Lower end of a microphone's frame, which also houses its cable connector. Heights run from the connector's mouth.

- Connector face to IEC 61076-2-103, bore Ø15.9, with keyway and latch groove. The pin insert fills the bore from 18 to 28 mm and is held by an M2 radial screw at 25 mm, on the keyway's side.
- An end cap's M22 × 1 internal thread sits from 7 to 16 mm when tight.
- A sleeve of Ø42 bore starts at 27 mm and must be centred.
- Two steel rails, 6 × 2 mm, stand opposite each other, 90° from the keyway. Their outer faces are 19 mm off the axis, their feet at 31.25 mm, and their M2.5 cross screws at 34 mm.
- Tightening the cap pulls each rail with 455 N.
- Wires pass up from the connector.
- The part earths the shell.
- 20,000 a year.

One piece has to join connector, thread and rails, and conduct. At 20,000 a year a zinc die casting does this with little cutting. Bore, thread and screw holes are machined afterwards, and nickel keeps the earth contact sound.

The Ø41.6 flange centres the sleeve with 0.2 mm all round. Its 3 mm floor has a Ø13 wire hole, which leaves a ledge of 1.45 mm to stop the insert when a plug is pushed in.

The M22 thread runs from 9 to 20 mm, past the cap's hub, so the cap can always be drawn tight. A relief groove ends it.

Above the flange a 6 mm rim has a 6.5 mm wide seat for each rail. Pads behind the seats give the M2.5 screws about 5 mm of thread, two diameters. The barrel's wall is thinnest outside the keyway, about 0.8 mm behind the mouth's chamfer.

CAD program (FreeCAD, mm):

```python
"""Base. barrel: the (radius, z) section below the flange, from the bore's floor round to the neck."""

from math import asin, cos, degrees, radians, tan

import FreeCAD as App
import Part
from FreeCAD import Vector

DRAFT, SEAT_DRAFT, ROOT_R = 1, 0.6, 0.4
M25 = 2.5
M2_CLEAR = 2.2
BARREL_D = 20
CAP_THREAD, CAP_PITCH, THREAD_Z, RELIEF_Z, RELIEF_W, RELIEF_D = 22, 1, 9, 20, 2, 20.4
FLANGE_D, FLANGE_Z, FLANGE_T, WIRE_BORE = 41.6, 28, 3, 13
RIM_D, RIM_WALL, RIM_H, PAD_X, PAD_W = 39, 2, 6, 12, 10
FLOOR_Z = FLANGE_Z + FLANGE_T
XLR_BORE = 15.9
XLR_DEPTH = 18
KEY_W, KEY_R, LATCH_D, LATCH_Z, LATCH_W, INSERT_SCREW_Z = 2.4, 9.1, 17.4, 4, 2, 25
RAIL_T = 2
RAIL_X = 19
RAIL_W = 6
RAIL_PLAY = 0.5


def taper(length, draft=DRAFT):
    return length * tan(radians(draft))


def pocket_outline(inset, z):
    """The inside of the rim, less a rounded pad at each end, drawn in by inset."""
    r = RIM_D / 2 - RIM_WALL - inset
    px, py = PAD_X - inset, PAD_W / 2 + inset
    fillet = 1.5 + inset
    cx, cy = px + fillet, py - fillet
    angle = degrees(asin(py / r))
    end = r * cos(radians(angle))

    def line(x1, y1, x2, y2):
        return Part.makeLine(Vector(x1, y1, z), Vector(x2, y2, z))

    def arc(radius, x0, y0, start, stop):
        return Part.makeCircle(radius, Vector(x0, y0, z), Vector(0, 0, 1), start, stop)

    return Part.Wire([
        arc(r, 0, 0, angle, 180 - angle),
        line(-end, py, -cx, py),
        arc(fillet, -cx, cy, 0, 90),
        line(-px, cy, -px, -cy),
        arc(fillet, -cx, -cy, 270, 360),
        line(-cx, -py, -end, -py),
        arc(r, 0, 0, 180 + angle, 360 - angle),
        line(end, -py, cx, -py),
        arc(fillet, cx, -cy, 180, 270),
        line(px, -cy, px, cy),
        arc(fillet, cx, cy, 90, 180),
        line(cx, py, end, py),
    ])


def tapered_block(x0, y0, z0, width, depth, height):
    """A block centred on (x0, y0) that narrows by SEAT_DRAFT from z0 to z0 + height."""
    wires = []
    for z, inset in ((z0, 0), (z0 + height, taper(abs(height), SEAT_DRAFT))):
        dx, dy = width / 2 - inset, depth / 2 - inset
        corners = [(-dx, -dy), (dx, -dy), (dx, dy), (-dx, dy), (-dx, -dy)]
        wires.append(Part.makePolygon([Vector(x0 + i, y0 + j, z) for i, j in corners]))
    return Part.makeLoft(wires, True, True)


top = FLOOR_Z + RIM_H
b, t, x = BARREL_D / 2, CAP_THREAD / 2, XLR_BORE / 2
wire_hole = [(0, FLOOR_Z), (WIRE_BORE / 2 + 0.1, FLOOR_Z), (WIRE_BORE / 2, FLANGE_Z)]
barrel = [
    (x, FLANGE_Z), (x, LATCH_Z + LATCH_W), (LATCH_D / 2, LATCH_Z + LATCH_W), (LATCH_D / 2, LATCH_Z), (x, LATCH_Z), (x, 0),
    (b - 0.4, 0), (b, 0.4), (b, THREAD_Z), (t, THREAD_Z + CAP_PITCH), (t, RELIEF_Z), (RELIEF_D / 2, RELIEF_Z),
    (RELIEF_D / 2, RELIEF_Z + RELIEF_W), (t, RELIEF_Z + RELIEF_W), (t, FLANGE_Z)]
flange = [(FLANGE_D / 2, FLANGE_Z), (FLANGE_D / 2 - taper(FLANGE_T), FLOOR_Z)]
rim = [(RIM_D / 2, FLOOR_Z), (RIM_D / 2 - taper(RIM_H), top)]

points = [(0, top), *wire_hole, *barrel, *flange, *rim, (0, top)]
section = Part.Face(Part.makePolygon([Vector(r, 0, z) for r, z in points]))
body = section.revolve(Vector(0, 0, 0), Vector(0, 0, 1), 360)

roots = [(t, FLANGE_Z), (RIM_D / 2, FLOOR_Z)]
root_edges = [
    e for e in body.Edges
    if isinstance(e.Curve, Part.Circle)
    and any(abs(e.Curve.Radius - r) < 1e-4 and abs(e.Curve.Center.z - z) < 1e-4 for r, z in roots)
]
body = body.makeFillet(ROOT_R, root_edges)

# The pocket inside the rim, with a rounded root
pocket = Part.makeLoft(
    [pocket_outline(0, top), pocket_outline(taper(RIM_H, 2 * DRAFT), FLOOR_Z)], True
)
body = body.cut(pocket)
floors = [
    f for f in body.Faces
    if f.BoundBox.ZLength < 0.1 and abs(f.CenterOfMass.z - FLOOR_Z) < 0.1
]
floor = max(floors, key=lambda f: f.Area)
body = body.makeFillet(ROOT_R, floor.OuterWire.Edges)

# A seat and a cross hole for each rail
seat_x = RAIL_X - RAIL_T - taper(RIM_H, SEAT_DRAFT)
seats = [
    tapered_block(sx, 0, top, 2 * RAIL_T, RAIL_W + RAIL_PLAY, -RIM_H)
    for sx in (-seat_x - RAIL_T, seat_x + RAIL_T)
]
cross_hole = Part.makeCylinder(
    M25 / 2, RIM_D, Vector(-RIM_D / 2, 0, FLOOR_Z + RIM_H / 2), Vector(1, 0, 0)
)

key = tapered_block(0, -KEY_R + 3 / 2, 0, KEY_W, 3, XLR_DEPTH)
insert_screw = Part.makeCylinder(
    M2_CLEAR / 2, RIM_D / 2, Vector(0, 0, INSERT_SCREW_Z), Vector(0, -1, 0)
)

for tool in [*seats, cross_hole, key, insert_screw]:
    body = body.cut(tool)

result = body.removeSplitter()
Part.show(result)
```
